- A small delivery robot's front wheel needs a part that both guides and springs it; 600 a year.
- Datum: the axle's centre, robot at rest.
- Below: the axle's flat, 7 mm above the datum.
- Above: a fixed block's underside, 79 mm above the datum and 110 mm behind it.
- Both neighbours clamp a length of 50 mm with four M6 on 34 × 24 mm and two 4 mm dowels, 34 mm apart lengthwise on the centre line. The dowels set the wheel's toe.
- Load: 150 N up at rest, 63 mm to one side of the part's centre line, and up to 15 N m of motor torque.
- Travel: 30 mm up and 21 mm down, to separate stops. Rate: 13 N/mm at most.
- Room: 45 mm wide; it ends 190 mm behind the axle.
- Rain, grit and road salt.

With only 60 mm free between the clamps, a straight leaf would be too stiff, so the strip runs back past the block and returns as a C. This lengthens the bending part within the room.

A 4 × 40 mm section with a 32 mm inner radius gives 11.5 N/mm. Full travel brings 150 + 30 × 11.5 = 495 N. At the back of the curl, 174 mm from the axle, this and the motor's torque make 101 N m, or 950 MPa. At the upper clamp's hole row the net width is 22.7 mm. There it would be 1,290 MPa if the clamp carried nothing. The wheel stands 63 mm to one side, so 495 N also twists the strip with 31 N m. On the net width that is about 275 MPa of shear, which makes some 1,380 MPa together.

That calls for 42CrMo4 at 50 HRC, which yields at about 1,500 MPa. Rolling stretches the outer skin by 2/34, or 6%, so the strip is cut and rolled soft. The 4.1 mm dowel holes are reamed before hardening too. Tumbling and powder coat follow, against nicks and salt. The dowel holes are plugged for the coat, as 0.06 mm on their walls would leave 3.98 mm for a 4 mm dowel.

Made to the shape in which it stands under load, the strip would give 150 / 11.5 = 13 mm under the resting robot, and only 17 of the 30 mm up would be left. So the program draws it unloaded, with the curl opened by 5.4°, from 180° to 174.6°. The axle is 140 mm in front of the curl's middle, so this holds it 140 × sin 5.4° = 13 mm lower, and the robot's weight brings it to the datum.

CAD program (FreeCAD, mm):

```python
"""Front leaf."""

import FreeCAD as App
import Part
from FreeCAD import Vector

SIDES = (-1, 1)
AXLE_PITCH = 290
LEAF_T = 4
LEAF_W = 40
CURL_X, CURL_R, ROOT_X = -150, 32, -180
CURL_OPEN = 5.4  # degrees by which the unloaded curl falls short of a half turn; the resting robot closes them
CLAMP_L = 50
CLAMP_PITCH = (34, 24)
DOWEL_HOLE = 4.1
CLEAR = {3: 3.4, 4: 4.5, 5: 5.5, 6: 6.6, 8: 9}
X = Vector(1, 0, 0)
Y = Vector(0, 1, 0)
Z = Vector(0, 0, 1)


def grid(a, b, at=(0, 0)):
    return [(at[0] + i * a / 2, at[1] + j * b / 2) for i, j in ((-1, -1), (1, -1), (1, 1), (-1, 1))]


def drill(face, points, d, depth):
    """Holes into the face, from 1 above it to 1 past the depth."""
    down = face.Rotation.multVec(Z * -1)
    return [Part.makeCylinder(d / 2, depth + 2, face.multVec(Vector(x, y, 1)), down) for x, y in points]


CLAMP_HOLES = grid(*CLAMP_PITCH)
CLAMP_DOWELS = [(side * CLAMP_PITCH[0] / 2, 0) for side in SIDES]  # they set each wheel's toe


def along_leaf(pattern, *places):
    return [(x + u, v) for x in places for u, v in pattern]


def make_front_leaf():
    """About the middle of its curl, in the unloaded shape to which it is made."""
    foot, root, far = -AXLE_PITCH - CURL_X, ROOT_X - CURL_X, CURL_R + LEAF_T
    tilt = App.Rotation(Y, -CURL_OPEN)
    along = tilt.multVec(X)
    up = tilt.multVec(Z)  # square to the lower strand

    root_end = X * (root - CLAMP_L / 2)
    foot_end = along * (foot - CLAMP_L / 2)
    outer_top, inner_top = Z * far, Z * CURL_R
    outer_low, inner_low = up * -far, up * -CURL_R  # the curl ends where the lower strand begins
    profile = Part.Wire([
        Part.LineSegment(root_end + outer_top, outer_top).toShape(),
        Part.Arc(outer_top, X * far, outer_low).toShape(),
        Part.LineSegment(outer_low, foot_end + outer_low).toShape(),
        Part.LineSegment(foot_end + outer_low, foot_end + inner_low).toShape(),
        Part.LineSegment(foot_end + inner_low, inner_low).toShape(),
        Part.Arc(inner_low, X * CURL_R, inner_top).toShape(),
        Part.LineSegment(inner_top, root_end + inner_top).toShape(),
        Part.LineSegment(root_end + inner_top, root_end + outer_top).toShape(),
    ])
    profile.translate(Y * (-LEAF_W / 2))
    leaf = Part.Face(profile).extrude(Y * LEAF_W)

    holes = []
    for x, face in ((foot, App.Placement(inner_low, tilt)), (root, App.Placement(outer_top, App.Rotation()))):
        holes += drill(face, along_leaf(CLAMP_HOLES, x), CLEAR[6], LEAF_T)
        holes += drill(face, along_leaf(CLAMP_DOWELS, x), DOWEL_HOLE, LEAF_T)
    return leaf.cut(Part.makeCompound(holes))


result = make_front_leaf()
Part.show(result)
```
